A 29-inch carbon propeller with a 38 mm hub, 10 mm thick, is held down on a drone's motor by four M3 countersunk screws on a 28 mm circle. Design the piece that spreads the screws' force over the hub's top; a 9.97 mm shaft end sticks up through the middle, and the rotor pulls up with 85 N and twists with 3 N m at 3,800 rpm. It has to run true, stay within the hub's outline and live outdoors, and 600 are used a year.

Screw heads straight on carbon would dig in and lose their grip, so a stiff disc goes between. It is 38 mm across, the same as the hub, and 3 mm thick.

Turned to 10.05 mm and later anodised, the bore fits the shaft with 0.065 mm of play, which centres the disc and keeps it from adding imbalance. Turning gives outside and bore in one chucking, so they run true to each other. The four screw holes are then drilled in a jig.

Each hole is 3.4 mm with a 90° countersink 6.72 mm wide. The countersink goes 1.66 mm deep and leaves 1.34 mm of straight hole under the head.

Lift is only 21 N a screw. The twist is carried by friction: at an assumed 1 kN a screw and a coefficient of 0.2, 4,000 × 0.2 × 0.014 = 11 N m against 3. 6061-T6 is ample and light. Left bare it would not last outdoors, because aluminium corrodes where it touches wet carbon. The drilled disc is therefore anodised all over, 15 µm thick, and sealed; this narrows the bore by about 0.015 mm and takes its play from 0.08 to 0.065 mm.

The part in CadQuery (millimetres):

```python
"""Propeller plate."""

import cadquery as cq

CLEAR = {2.5: 2.9, 3: 3.4, 4: 4.5, 5: 5.5}
CSK = {3: 6.72, 4: 8.96}  # heads to ISO 10642
PROP_SEAT_D = 38
PROP_PCD = 28
PROP_PLATE_T = 3
PROP_BORE = 10.05  # as turned; 15 µm of sealed anodising narrows it by 0.015

plate = (
    cq.Workplane("XY")
    .circle(PROP_SEAT_D / 2)
    .extrude(PROP_PLATE_T)
    .faces(">Z")
    .workplane()
    .hole(PROP_BORE)
    .polarArray(PROP_PCD / 2, 45, 360, 4)
    .cskHole(CLEAR[3], CSK[3], 90)
)

result = plate
```
